The chain case of a feed mixer is a folded steel rim, 200 mm deep, on the machine's rear wall. This part closes the rim's rear edge, carries the main gearbox and leaves an opening for fitting the chain.

Datum: the gearbox axis; x to the machine's left, z up.
- Outer corners of the rim (x, z): (-460, -771), (390, -771), (515, -646), (599, -370), (200, 180), (-160, 180), (-650, -150), (-690, -430), (-668, -560). The rim is 6 mm thick.
- Gearbox: 230 mm spigot, M14 screws on a 265 mm circle at 0, 45, 135, 180, 225 and 315°.
- Two chain wheels, 490 mm across, at x ±280, z -505, must pass in from behind.
- An idler axle, 60 mm in diameter, ends here at x 72, z -245 and presses with up to 47 kN, upward at 40° from the +x direction.
- The chain pulls the gearbox shaft with up to 60 kN, 115 mm ahead of this part's rear face.
- A removable door must seal the opening against oil.
- An M10 earth screw is needed at x -659, z -137.

Gearbox, idler axle and door seal all want one flat face, so this is a single plate, laser-cut from 15 mm S355. That thickness gives the M14 gearbox screws a full diameter of thread.

The plate stands 30 mm outside the rim. This land takes the seal and most of the door's M10 screws, beyond the oil. Below z -208 the plate is cut away to the rim's inner face, so both chain wheels pass through. Above that line it stays whole and carries the gearbox round a 230.4 mm hole.

The idler axle lies below the edge of the opening, so a round ear, 100 mm wide, reaches down to it. At 47 kN the axle presses its hole with 47,000 / (60 x 15) = 52 MPa. The sideways part, 36 kN, acts 37 mm below the ear's root and bends it with 36,000 x 37 / (15 x 100² / 6) = 53 MPa. The ear still clears the nearer chain wheel by 38 mm.

CAD program (OpenSCAD, mm):

```openscad
/*
Case frame. Carries the gearbox above the window, and in an ear the axle of the left idler.

X is the brief's x. Y is the height above the ground, with the gearbox axis at Y = 1300. Z runs forward from the plate's rear face.
*/

$fn = 192;

AUGER_X = 280;
AUGER_Z = 795;
SHELL_R = 266;  // from an auger's axis to the outside of floor and wall
LEAN = 17;
WALL_BOLT = 14;  // what screws into the end walls and the case frame engages one diameter
FLOOR_Z = AUGER_Z - SHELL_R;

// Outer face of the leaning wall at height z.
function wall_x(z) = AUGER_X + SHELL_R / cos(LEAN) + (z - AUGER_Z) * tan(LEAN);

// Where two facets of a floor channel meet; they lie r from the auger, facing a and b degrees below the horizontal.
function channel_corner(r, a, b) =
    let (reach = r / cos((b - a) / 2))
    [AUGER_X + reach * cos((a + b) / 2), AUGER_Z - reach * sin((a + b) / 2)];

BILGE = channel_corner(SHELL_R, LEAN, 45);
KEEL = channel_corner(SHELL_R, 45, 90);
DRIVE_Z = 1300;
IDLERS = [[-551, 972], [72, 1055]];  // the right idler reverses the right auger and tensions the chain; the left one wraps the drive sprocket by 145 degrees
IDLER_COLLAR = 60;
IDLER_EAR = 100;
CASE_T = 6;
CASE_BEND = 14;
FRAME_T = 15;
FRAME_LAND = 30;
CASE_PATH = [[-460, FLOOR_Z], KEEL, BILGE, [wall_x(930), 930], [200, 1480], [-160, 1480], [-650, 1150], [-690, 870], [-668, 740]];
WINDOW_TOP = 1092;
CASE_DOOR_TOP = 1134;
EARTH_SCREW = 10;
EARTH_AT = [-659, 1163];
GEARBOX_SPIGOT = 230;
GEARBOX_PCD = 265;
GEARBOX_BOLTS = [for (a = [0, 45, 135, 180, 225, 315]) GEARBOX_PCD / 2 * [cos(a), sin(a)]];

// Unit normal to the left of the way from a to b.
function normal(a, b) = [a.y - b.y, b.x - a.x] / norm(b - a);

// The closed line through points, moved to its left.
function shifted(points, by) =
    let (n = len(points))
    [for (i = [0 : n - 1])
        let (a = normal(points[(i + n - 1) % n], points[i]),
             b = normal(points[i], points[(i + 1) % n]))
        points[i] + (a + b) * by / (1 + a * b)];

function between(a, b, share) = a + (b - a) * share;

module holes(d, places) {
    for (p = places)
        translate(p) circle(d = d);
}

module case_outline(out, top = 2000, r = 20) {
    offset(r = r) offset(delta = -r)
        intersection() {
            offset(delta = out) polygon(CASE_PATH);
            translate([-1000, 0]) square([2000, top]);
        }
}

module idler_ear() {
    reach = WINDOW_TOP - IDLERS[1].y;
    hull()
        for (y = [-reach, reach])
            translate([IDLERS[1].x, WINDOW_TOP + y]) circle(d = IDLER_EAR);
}

CASE_SCREW_PATH = shifted(CASE_PATH, -FRAME_LAND / 2);
CASE_SCREWS = [
    for (i = [0 : 4]) between(CASE_SCREW_PATH[0], CASE_SCREW_PATH[1], i / 4),
    for (i = [2, 3, 7, 8]) CASE_SCREW_PATH[i],
    between(CASE_SCREW_PATH[8], CASE_SCREW_PATH[0], 0.5),
    for (x = [-655, -440, -220, 220, 470]) [x, (WINDOW_TOP + CASE_DOOR_TOP) / 2]
];

linear_extrude(FRAME_T)
    difference() {
        union() {
            difference() {
                case_outline(FRAME_LAND);
                case_outline(-CASE_T, WINDOW_TOP, CASE_BEND);
            }
            idler_ear();
        }
        holes(IDLER_COLLAR + 0.3, [IDLERS[1]]);
        holes(GEARBOX_SPIGOT + 0.4, [[0, DRIVE_Z]]);
        holes(WALL_BOLT, [for (p = GEARBOX_BOLTS) [0, DRIVE_Z] + p]);
        holes(10, CASE_SCREWS);
        holes(EARTH_SCREW, [EARTH_AT]);
    }
```
